Twelve well-forming combs hang in a carrier that slides like a drawer under a frame plate. A rail along each side carries the drawer and stands the frame on the tank. Heights are from the tank wall's rim, widths from the tank's centre line.

- Wall rim: flat, 50 to 55 mm out.
- Acrylic frame plate: underside 11 mm up, edge 55 mm out. This spacing sets the wells' depth, so stock thickness must not affect it.
- Acrylic carrier: 189 mm long, 8 mm thick, edge 50.8 mm out. It needs 0.2 mm of play in height and at each side.
- Stop bar: 8 mm long, directly behind the carrier, reaching 46 mm out.

Dams below the frame come within 0.5 mm of rim level. Comb teeth reach 39 mm out, and the stored lid's skirt is 57 mm out.

Freeing the combs from set gel takes 20 N; assume one rail may carry it all. Parts get splashed with 60 °C agarose and washed with detergent and dilute bleach. Make 800 a year.

One L-shaped piece does both jobs: its upright spaces the plate from the wall, and its ledge carries the drawer. It is routed from 8 mm acrylic sheet lying on its outer face, with one open step cut along it, and cemented under the acrylic plate. The edges that show are polished.

Lying this way, the 11 mm height is a routed size, so sheet thickness does not reach the wells.

The ledge is 2.8 mm high, which leaves 8.2 mm under the plate for the 8 mm carrier. The upright is 4 mm thick and its inner face stands 51 mm out, 0.2 mm from the carrier. The ledge projects 4 mm from it and supports 3.8 mm of the carrier's edge. If only 20 mm of ledge took the 20 N at its tip, the stress would be 20 x 4 / (20 x 2.8²/6) = 3.1 MPa.

The underside is flat, so nothing hangs down onto the dams. The length, 197 mm, covers carrier and stop bar. Both ends are alike, so the same piece fits either side.

The model, in CadQuery:

```python
"""Rail. Lies on its outer face; y is the height. The carrier slides on its ledge."""

import cadquery as cq

PLAY = 0.2
RAIL_L, RAIL_W, RAIL_H, LEDGE_W = 197, 8, 11, 4
CARRIER_T = 8
LEDGE_H = RAIL_H - CARRIER_T - PLAY  # the carrier slides in under the plate like a drawer
ON_EDGE = (True, False, False)

ledge = cq.Workplane("XY").box(RAIL_L, LEDGE_H, RAIL_W, centered=ON_EDGE)

result = (
    cq.Workplane("XY")
    .box(RAIL_L, RAIL_H, RAIL_W - LEDGE_W, centered=ON_EDGE)
    .union(ledge)
)
```
